- Covers the front of a pool robot's deck, keeps the lid's hinge pins in their saddles, and stops the lid when open.
- Datum: deck surface, middle plane, hinge axis; x runs toward the tail.
- Seat in the deck: 127.5 mm to each side, front at x -118.5, both rounded.
- Fixing pockets, 7.4 mm across and 3.5 mm deep with a 3.3 mm hole in the floor: x -92, 62 mm to each side; x -34, 100 mm; x 23, 88 and 116 mm.
- A grille fills the middle from x -80 to 42, 83 mm to each side. The lid begins at x 29; there its top is 13.5 mm up at 87 mm from the middle, falling to 4.5 mm at the edge.
- Hinge pins: 4 mm across, 20 mm long, axis 1.5 mm up, centred 102 mm to each side.
- Open, the lid's arms come up to 2.5 mm above the deck at x 23. The lid's far edge is 229 mm from the axis.
- Sun, pool water. 30,000 a year.

The grille leaves a U: a front band and two arms that run back to the lid. It is moulded in ASA for the sun, 2.5 mm thick, with its top curved to run on into the lid's.

Eight bosses, 7 mm across, reach down into the deck's pockets. They locate the panel and take 2.9 mm screws from below, so its face has no holes.

Small ribs, 1.8 mm thick, end 0.1 mm above the hinge pins. The pins can turn but not climb out, and they need no clips.

The stops matter most. A push on the open lid's edge acts at 229 mm and the stop at 23, so it arrives ten times as large and tries to lift the panel. Each stop is therefore a 2.4 mm rib that spans the 28 mm between two bosses, and its load goes straight into two screws. All of this draws downward, so a two-plate mould will do.

CAD program (FreeCAD, mm):

```python
"""Top panel. The brief's datum lies at x = 104 (hinge axis), y = 0 and z = 208.5 (deck); z is up."""

import FreeCAD as App
import Part
from FreeCAD import Vector
from math import cos, radians, sin, tan

DRAFT = 0.7
LEAD_IN = 0.5
SIDES = (-1, 1)  # left, right
PILOT = {2.2: 1.7, 2.9: 2.3, 3.5: 2.8, 4.2: 3.3}  # cored holes for ISO 7049 tapping screws
WAIST = 150
LID_PLAN = (-14, 333, 127, 4.3, 4.9)
CROWN = [(-20, 211.8, 211.9, 211.4), (25, 216.5, 216.5, 211.6), (80, 219.5, 220, 211.8), (134, 220.5, 222, 212), (230, 220.3, 221.5, 212), (300, 218, 217, 211.6), (340, 214.5, 212.5, 211.4)]
RIDGE_Y, CROWN_HALF = 87, 130
COVER_WALL = 2.5
DECK_Z = 208.5
SEAM_X = 132
PUMP_X = 97
GRILLE_PLAN = (24, 146, 83, 3.4, 6)
HINGE_X = 104
HINGE_Y = 102
HINGE_Z = 210
HINGE_W = 12
STOP_X, STOP_Z, STOP_SPAN, PANEL_SEAT = 127, 211, 28, 205  # the open lid's stop spans two screws
PANEL_SCREWS = [(x, s * y) for x, y in ((12, 62), (70, 100), (STOP_X, HINGE_Y - STOP_SPAN / 2), (STOP_X, HINGE_Y + STOP_SPAN / 2)) for s in SIDES]


def polar(r, angle):
    return r * cos(radians(angle)), r * sin(radians(angle))


def peg(d, start, end, draft=DRAFT):
    """A drafted round that is d across at start and narrows toward end, along z."""
    height = end - start
    tip = d / 2 - height * tan(radians(draft))
    return Part.makeCone(d / 2, tip, height, Vector(0, 0, start))


def rib(length, width, start, end, draft=DRAFT):
    """A drafted block, length along x and width along y at start, that narrows toward end."""
    less = (end - start) * tan(radians(draft))
    x, y = length / 2, width / 2
    # a wedge tapers along its y axis, so it is stood up
    wedge = Part.makeWedge(-x, start, -y, less - y, less - x, x, end, y, y - less, x - less)
    return wedge.rotated(Vector(0, 0, 0), Vector(1, 0, 0), 90)


def bore(d, mouth, end, draft=0):
    """A cored hole that is d across at its mouth, with a lead-in there."""
    depth, lead = end - mouth, min(LEAD_IN, d / 7)
    entry = Part.makeCone(d / 2 + lead, d / 2, lead, Vector(0, 0, mouth))
    core = Part.makeCone(d / 2, d / 2 - depth * tan(radians(draft)), depth - lead, Vector(0, 0, mouth + lead))
    return entry.fuse(core)


def pilot(screw, mouth, end):
    """The cored hole of a tapping screw of that size."""
    return bore(PILOT[screw] + 0.1, mouth, end, 0.6)


def across(*profile, half=200):
    """A side profile of corners (x, z), drawn across the robot."""
    points = [Vector(x, half, z) for x, z in profile]
    return Part.Face(Part.makePolygon(points + points[:1])).extrude(Vector(0, -2 * half, 0))


def spline(points, parameters, **tangents):
    curve = Part.BSplineCurve()
    curve.interpolate(Points=points, Parameters=[float(p) for p in parameters], **tangents)
    return curve.toShape()


def plan(z, front, rear, half, nose, tail, root=WAIST):
    """An outline of two half superellipses that meet at x = root."""
    edges, steps = [], 20
    for tip, power in ((front, nose), (rear, tail)):
        ways = [polar(1, 180 * k / steps - 90) for k in range(steps + 1)]
        reach = [(abs(c) ** power + abs(s) ** power) ** (-1 / power) for c, s in ways]
        points = [Vector(root + (tip - root) * c * r, half * s * r, z) for (c, s), r in zip(ways, reach)]
        edges.append(spline(points, range(steps + 1), InitialTangent=Vector(tip - root, 0, 0), FinalTangent=Vector(root - tip, 0, 0)))
    return Part.Wire(edges)


def grown(outline, z, by):
    front, rear, half, nose, tail = outline
    return z, front - by, rear + by, half + by, nose, tail


def upright(outline, z0, z1, grow=0.0, draft=1.0, root=WAIST):
    """A drafted prism on an outline, grown by grow at z0."""
    rows = [grown(outline, z0, grow), grown(outline, z1, grow - abs(z1 - z0) * tan(radians(draft)))]
    return Part.makeLoft([plan(*row, root) for row in rows], True, True)


def crown(drop=0.0):
    """All that lies under the top's surface: a shallow trough between two ridges, and a shoulder on each side."""
    wires = []
    for x, middle, ridge, edge in CROWN:
        at = lambda y, z: Vector(x, y, z - drop)
        trough = middle - 0.6 * max(ridge - middle, 0) - 0.3 * max(middle - ridge, 0)
        half = [(RIDGE_Y, ridge), (RIDGE_Y - 10, (ridge + 2 * trough) / 3), (RIDGE_Y - 25, trough), (30, middle - 0.1)]
        spots = [(-y, z) for y, z in half] + [(0, middle)] + half[::-1]
        top = spline([at(*p) for p in spots], [y for y, _ in spots])
        flanks = []
        for s in SIDES:
            shoulder = [at(s * RIDGE_Y, ridge), at(s * (RIDGE_Y + CROWN_HALF) / 2, 0.6 * ridge + 0.4 * edge), at(s * CROWN_HALF, edge)]
            flanks.append([spline(shoulder, [0, 1, 2]), Part.makeLine(shoulder[-1], Vector(x, s * CROWN_HALF, 190))])
        left, right = flanks
        floor = Part.makeLine(Vector(x, -CROWN_HALF, 190), Vector(x, CROWN_HALF, 190))
        wires.append(Part.Wire([top, *right, floor, *left[::-1]]))
    return Part.makeLoft(wires, True, False, False, 8)


def roof(wall=0.0):
    """Lid and top panel as one solid, or the room inside them."""
    return upright(LID_PLAN, DECK_Z - (3 if wall else 0), 230, -wall).common(crown(wall))


def grille_prism(grow=0.0, z0=DECK_Z, z1=232, draft=1.0):
    return upright(GRILLE_PLAN, z0, z1, grow, draft, PUMP_X)


def under_roof(features, skin=COVER_WALL / 2):
    return features.common(crown(skin))


fittings = [peg(7, PANEL_SEAT, 225, -DRAFT).translated(Vector(x, y, 0)) for x, y in PANEL_SCREWS]
for s in SIDES:
    for t in SIDES:  # keepers of the hinge pins
        keeper = rib(7, 1.8, HINGE_Z + 2.1, 225, -DRAFT)
        fittings.append(keeper.translated(Vector(HINGE_X, s * HINGE_Y + t * (HINGE_W / 2 + 2.7), 0)))
    # stops of the open lid
    fittings.append(rib(2.4, STOP_SPAN, STOP_Z, 225, -DRAFT).translated(Vector(STOP_X, s * HINGE_Y, 0)))
fittings = fittings[0].multiFuse(fittings[1:])

pilots = Part.makeCompound([pilot(2.9, PANEL_SEAT, 225).translated(Vector(x, y, 0)) for x, y in PANEL_SCREWS])

panel = roof().cut(roof(COVER_WALL))
panel = panel.common(across((-90, 190), (SEAM_X + 0.5, 190), (SEAM_X - 0.2, 230), (-90, 230)))
panel = panel.cut(grille_prism(0.4, DECK_Z - 1))
panel = panel.fuse(under_roof(fittings))
panel = panel.cut(under_roof(pilots, 2))

result = panel
Part.show(result)
```
